- Three of these form the roof of a block-built toy car, edge to edge; a fourth is its tilting rear hatch.
- Datum: the panel's middle, x along its length. All positions are in mm.
- Supports and frames: pins square to the face at x = ±32, y = ±16.
- Next panels and hinges: pins in the long edges at x = ±8 and ±24. The next panel's middle is 40 away.
- Roof rails: pins in the end edges at y = 0 and ±8. The next block begins at x = ±44.2.
- All pins: shank 4.7, ribs 4.98, end lip 5.5, collar 1.5 thick. Edge pins must snap and hold.
- Thickness in the system: one 8 mm module.
- Load: 50 N from a hand at the middle, carried at x = ±32.
- The outer face is in full view.
- 240,000 a year.

A solid slab would be heavy and would sink, so this is a tray, 87.8 by 39.8 by 7.8 mm, with a 1.2 mm skin. Material stays only where pins go: four bosses for the face holes, and edge bars 7.0 mm deep.

That depth is deliberate. An edge pin's counterbore and 6.2 mm land end exactly at the hollow, where its lip springs out and catches. The edge bores are 4.9 mm without draft, so they also hold the hinges' pins firmly.

Pockets between the edge holes thin the long edges to 1.2 mm. The weakest section is therefore at the middle: skin and two edge walls, about 39 mm³. A hand gives 50 × 64 / 4 = 800 N mm, or 20 MPa, about half of what ABS bears.

The mould needs a slide on each of the four edges. It fills from one end, where no other panel abuts. Low rims, 0.4 mm high, surround the face holes.

CAD program (build123d, mm):

```python
"""Roof panel."""

import math
from functools import cache
from build123d import *

PITCH = 8.0
PLAY = 0.2  # between neighbouring blocks
GRIP = 0.08  # interference of studs between a block's walls, of friction pins' ribs and of clips, which all give
DRAFT = 0.6
HOLE = 4.9
COUNTERBORE = 6.2
HOLE_LAND = 6.2  # length of a pin hole between its counterbores
BEAM_WIDTH = 7.4
BEAM_THICK = PITCH - PLAY
PIN = HOLE + GRIP  # over a friction pin's ribs
LEAD_IN = 0.4
HOLE_RIM = 0.4  # stands round the face holes of panels
PANEL_WALL = 1.2
ROOF_PANEL = (11, 5)
ROOF_EDGE_HOLES = (-3, -1, 1, 3)
ROOF_FACE_HOLES = 4


def flare(depth, angle=DRAFT):
    """How far a drafted wall moves over that depth."""
    return depth * math.tan(math.radians(angle))


def turned(*profile):
    """A solid of revolution about z, from (radius, z) corners."""
    with BuildPart() as part:
        with BuildSketch(Plane.XZ):
            Polygon(*profile, align=None)
        revolve(axis=Axis.Z)
    return part.part


@cache
def pin_hole(below=PITCH / 2, above=PITCH / 2):
    """A pin hole along z, counterbored at both ends and drafted from its middle."""
    land, bore, seat = HOLE_LAND / 2, HOLE / 2, COUNTERBORE / 2
    ends = [[(bore + flare(land), way * land), (seat, way * land), (seat + flare(far - land), way * far), (0, way * far)] for way, far in ((-1, below), (1, above))]
    return turned(*ends[0][::-1], (bore, 0), *ends[1])


@cache
def edge_hole(counterbore=COUNTERBORE):
    """A pin hole that one slide forms: counterbored at +z, open into a hollow at -z."""
    land, bore, seat = HOLE_LAND / 2, (PIN - GRIP) / 2, counterbore / 2
    return turned((0, -land - 0.3), (bore, -land - 0.3), (bore, land), (seat, land), (seat, PITCH / 2), (0, PITCH / 2))


def grid(count):
    """Hole positions of a row, about its middle."""
    return [(k - (count - 1) / 2) * PITCH for k in range(count)]


@cache
def hole_rim():
    top = BEAM_THICK / 2
    return turned((COUNTERBORE / 2 + PLAY / 4, top), (BEAM_WIDTH / 2, top), (BEAM_WIDTH / 2 - PLAY / 4, top + HOLE_RIM), (COUNTERBORE / 2 + PLAY / 2, top + HOLE_RIM))


def roof_panel_holes():
    """Face holes, and the planes of the edge holes with z pointing outward."""
    x, y = ((n - 1) * PITCH / 2 for n in ROOF_PANEL)
    face = [(i * ROOF_FACE_HOLES * PITCH, j * y) for i in (1, -1) for j in (1, -1)]
    edges = [Plane((k * PITCH, way * y, 0), z_dir=(0, way, 0)) for way in (1, -1) for k in ROOF_EDGE_HOLES]
    ends = [Plane((way * x, row, 0), z_dir=(way, 0, 0)) for way in (1, -1) for row in grid(ROOF_PANEL[1] - 2)]
    return face, edges + ends


long, wide = (n * PITCH - PLAY for n in ROOF_PANEL)
bar_depth = (BEAM_THICK + HOLE_LAND) / 2
face, edges = roof_panel_holes()
with BuildPart() as panel:
    with BuildSketch(Plane.XY.offset(-BEAM_THICK / 2)):
        RectangleRounded(long, wide, LEAD_IN)
    extrude(amount=BEAM_THICK, taper=DRAFT)
    with BuildSketch(Plane.XY.offset(-BEAM_THICK / 2)):
        Rectangle(long - 2 * bar_depth, wide - 2 * bar_depth)
        with GridLocations(2 * PITCH, 1, len(ROOF_EDGE_HOLES) - 1, 1):
            Rectangle(2 * PITCH - BEAM_WIDTH - PLAY, wide - 2 * PANEL_WALL)
        with GridLocations(long - bar_depth - PANEL_WALL / 2, wide - bar_depth - PANEL_WALL / 2, 2, 2):
            Rectangle(bar_depth - 1.5 * PANEL_WALL, bar_depth - 1.5 * PANEL_WALL)
        with Locations(*face):
            Rectangle(PITCH, PITCH, mode=Mode.SUBTRACT)
    extrude(amount=BEAM_THICK - PANEL_WALL, taper=DRAFT, mode=Mode.SUBTRACT)
    add([Pos(at) * pin_hole() for at in face] + [plane * edge_hole() for plane in edges], mode=Mode.SUBTRACT)
    add([Pos(at) * hole_rim() for at in face])

result = panel.part
```
